- Takes single 40 mm balls from the bottom of a pile and pushes them, one after another, into an outlet pipe.
- Datum: upright axis and the floor on which the balls roll; x points along the outlet.
- Wall round the floor: radius 111 mm at the ball's middle.
- Hub: a flange of 44 mm, with its top 17 mm above the floor, and a 12 mm post going on upwards. The flange has three M3 threads for this part at radius 13.5 mm, at 60, 180 and 300 degrees anticlockwise from x.
- The motor's four screws, at radius 15.5 mm, must come out with this part in place; the flange has a 7.5 mm hole at that radius, at 120 degrees.
- Outlet pipe: begins at x = 66 mm. Its near side is open out to x = 113 mm, where balls and disc come in. Its far wall catches the balls and has a slot 10 mm high, centred 20 mm above the floor, out to x = 104 mm.
- Drive: anticlockwise from above, up to 25 rpm, 0.5 N m; at least 75 balls a minute.
- Pile: up to 4 N. Yearly number: 500.

At 25 rpm three pockets would give just 75 balls a minute with nothing in hand, so I use four, for 100. The part is a flat disc whose cuts all go straight through: laser-cut acetal, on which balls slide easily.

It is 6 mm thick. On the hub it lies 17 to 23 mm above the floor, so it pushes at the ball's middle and passes the 10 mm slot with 2 mm above and below. Its 200 mm diameter ends 4 mm short of the slot's end.

Each pocket has a 22 mm radius round a point 89 mm out, which leaves the ball 2 mm of room. Behind it a curved flank starts at 45 degrees, so the ball is cammed outwards into the pipe and not pinched against the far wall. At 91 mm the drive gives 5.5 N. The tips are rounded to 4 mm.

Three screws hold the disc. One 7.5 mm hole, turned over each motor screw in turn, gives access to all four.

The model, in FreeCAD:

```python
"""Rotor; z = 0 is its underside, 17 mm above the floor on which the balls roll."""

import FreeCAD as App
import Part
from FreeCAD import Vector
from math import cos, hypot, radians, sin

CLEAR = {2.5: 2.9, 3: 3.4, 4: 4.5}  # ISO 273 medium
GEAR_CIRCLE = 15.5
POST_D = 12
ROTOR_D = 200
ROTOR_T = 6
POCKETS, POCKET_R, POCKET_AT, FLANK, FLANK_R, TOOTH_R = 4, 22, 89, 45, 100, 4
ROTOR_SCREWS = [(13.5 * cos(radians(a)), 13.5 * sin(radians(a))) for a in (60, 180, 300)]
ACCESS_AT, ACCESS_D = (GEAR_CIRCLE * cos(radians(120)), GEAR_CIRCLE * sin(radians(120))), 7.5  # the feed motor's screws come out through rotor and hub


def polar(r, angle):
    return Vector(r * cos(radians(angle)), r * sin(radians(angle)), 0)


def rotor_outline():
    """Turns anticlockwise. The curved flank behind each pocket meets the wall round the floor and the outlet pipe's far wall at 45 degrees, and cams the ball out."""
    start = Vector(POCKET_AT, POCKET_R, 0)
    touch = Vector(POCKET_AT, 0, 0) - polar(POCKET_R, 90 - FLANK)
    centre = touch - polar(FLANK_R, 90 - FLANK)
    flank_end = centre + polar(FLANK_R, 90 - FLANK - 30)
    corner = Vector(ROTOR_D, POCKET_R, 0)
    pocket = Part.Face(Part.Wire([
        Part.Arc(start, Vector(POCKET_AT - POCKET_R, 0, 0), touch).toShape(),
        Part.Arc(touch, centre + polar(FLANK_R, 90 - FLANK - 15), flank_end).toShape(),
        Part.LineSegment(flank_end, corner).toShape(),
        Part.LineSegment(corner, start).toShape(),
    ]))
    disc = Part.Face(Part.Wire(Part.makeCircle(ROTOR_D / 2)))
    for i in range(POCKETS):
        disc = disc.cut(pocket.rotated(Vector(0, 0, 0), Vector(0, 0, 1), i * 360 / POCKETS))
    return disc.Faces[0]


rotor = rotor_outline().extrude(Vector(0, 0, ROTOR_T))
teeth = [e for e in rotor.Edges if hypot(e.CenterOfMass.x, e.CenterOfMass.y) > ROTOR_D / 2 - 0.1]
rotor = rotor.makeFillet(TOOTH_R, teeth)

holes = [
    Part.makeCylinder(POST_D / 2 + 0.1, ROTOR_T + 2, Vector(0, 0, -1)),
    Part.makeCylinder(ACCESS_D / 2, ROTOR_T + 2, Vector(*ACCESS_AT, -1)),
]
holes += [Part.makeCylinder(CLEAR[3] / 2, ROTOR_T + 2, Vector(*p, -1)) for p in ROTOR_SCREWS]

result = rotor.cut(holes)
Part.show(result)
```
